Fertiliser granules of 2 to 5 mm bridge over the outlet of a drone's hopper. A slow stirrer must keep them moving.

Heights are from the top of the steel floor plate, on the outlet's upright axis. An 8 mm shaft rises to 14 mm. It can have a flat, 3 mm from its axis, over any length above 2.5 mm. Round it a fixed boss, 20 mm across, ends at 2 mm and holds a shaft seal that should be sheltered from falling granules. The outlet window lies between radii of 23 and 37 mm. The surrounding wall has a radius of 38 mm, and of 37 mm from a height of 11 mm up.

The shaft turns at 86 rpm at most and gives up to 2.2 N m before the motor is stopped. No granule may wedge between the stirrer's arms and the floor or wall. The part must come off the shaft for cleaning. We build 100 drones a year.

The stirrer needs arms that reach over the window but leave room for a 5 mm granule all round. I use one straight bar, 60 mm long, 10 mm wide and 6 mm high. It runs 11 mm above the floor and 7 mm from the wall.

If one tip jams, the force there is 2,200 / 30 = 73 N. At the hub, 19 mm in, that bends the bar with 1.4 N m, or 14 MPa. Solid ASA would carry this, but not the torque at the shaft's flat. So the part is milled from 6061-T6 aluminium, with 3.2 mm radii between bar and hub for a 6 mm cutter, and then anodised against the fertiliser. It weighs 19 g, 12 g more than in ASA. At 100 a year a casting mould wouldn't pay.

The hub is 22 mm across and starts 0.5 mm above the boss, which it overhangs by 1 mm all round. It is closed on top, so it roofs the seal.

A D-shaped bore passes on the torque from the shaft's flat. One M3 set screw, in a thread cut straight into the hub, bears on that flat, and loosening it frees the stirrer for cleaning. Grease on the shaft and on the screw's thread keeps fertiliser salts from seizing them in the aluminium.

This bore would be too weak in ASA. Only one half of the flat pushes, 2.65 mm wide and 11.5 mm long, so without friction the pressure at its edge would be 3 x 2,200 / (2.65² x 11.5) = 82 MPa, and ASA yields at about 45 MPa. In aluminium, a 2 mm cutter needs radii of 1.1 mm in the bore's corners. They leave 2.24 mm of the width, so the pressure is 3 x 2,200 / (2.24² x 11.5) = 114 MPa, and 6061-T6 yields at about 240 MPa.

The model, in CadQuery:

```python
"""Agitator. Turns at 86 rpm. Its bar passes 11 over the floor plate and 7 inside the wall, so no granule wedges; its hub roofs the seal.
Milled from 6061-T6 aluminium, then anodised. The top of the floor plate is at z = 139."""

import cadquery as cq

STIR_D = 8
STIR_FLAT = 3
STIR_ENDS = (112.5, 153)
AGITATOR_Z, AGITATOR_TOP, AGITATOR_HUB, AGITATOR_R, SWEEP_W, SWEEP_T = 141.5, 156, 22, 30, 10, 6

FILLET, SEAT_FILLET = 3.2, 1.1  # inner corners, for 6 mm and 2 mm cutters


def cut_spindle_seat(body, d, flat_at, z0, z1, screw_z, reach):
    """A bore with a flat, and a thread for the set screw that bears on it."""
    plane = cq.Workplane("XY", origin=(0, 0, z0))
    beyond_flat = plane.center(0, flat_at + 0.1 + 1).rect(d, 2).extrude(z1 - z0)
    seat = (
        plane.circle(d / 2 + 0.1)
        .extrude(z1 - z0)
        .cut(beyond_flat)
        .edges("|Z")
        .edges(">Y")
        .fillet(SEAT_FILLET)
    )
    # M3, drilled 2.5 and drawn at the thread's full width
    screw = cq.Workplane("XZ", origin=(0, reach, screw_z)).circle(3 / 2).extrude(reach)
    return body.cut(seat).cut(screw)


hub = (
    cq.Workplane("XY", origin=(0, 0, AGITATOR_Z))
    .circle(AGITATOR_HUB / 2)
    .extrude(AGITATOR_TOP - SWEEP_T - AGITATOR_Z)
)

# the bar, blended into the top of the hub
sweep_plane = cq.Workplane("XY", origin=(0, 0, AGITATOR_TOP - SWEEP_T))
sweep = (
    sweep_plane.slot2D(2 * AGITATOR_R, SWEEP_W)
    .extrude(SWEEP_T)
    .union(sweep_plane.circle(AGITATOR_HUB / 2).extrude(SWEEP_T))
    .edges("|Z")
    .filter(lambda e: abs(e.Center().x) < AGITATOR_HUB / 2)
    .fillet(FILLET)
)

agitator = cut_spindle_seat(
    hub.union(sweep), STIR_D, STIR_FLAT, AGITATOR_Z, STIR_ENDS[1], AGITATOR_Z + 5, AGITATOR_HUB / 2
)

result = agitator
```
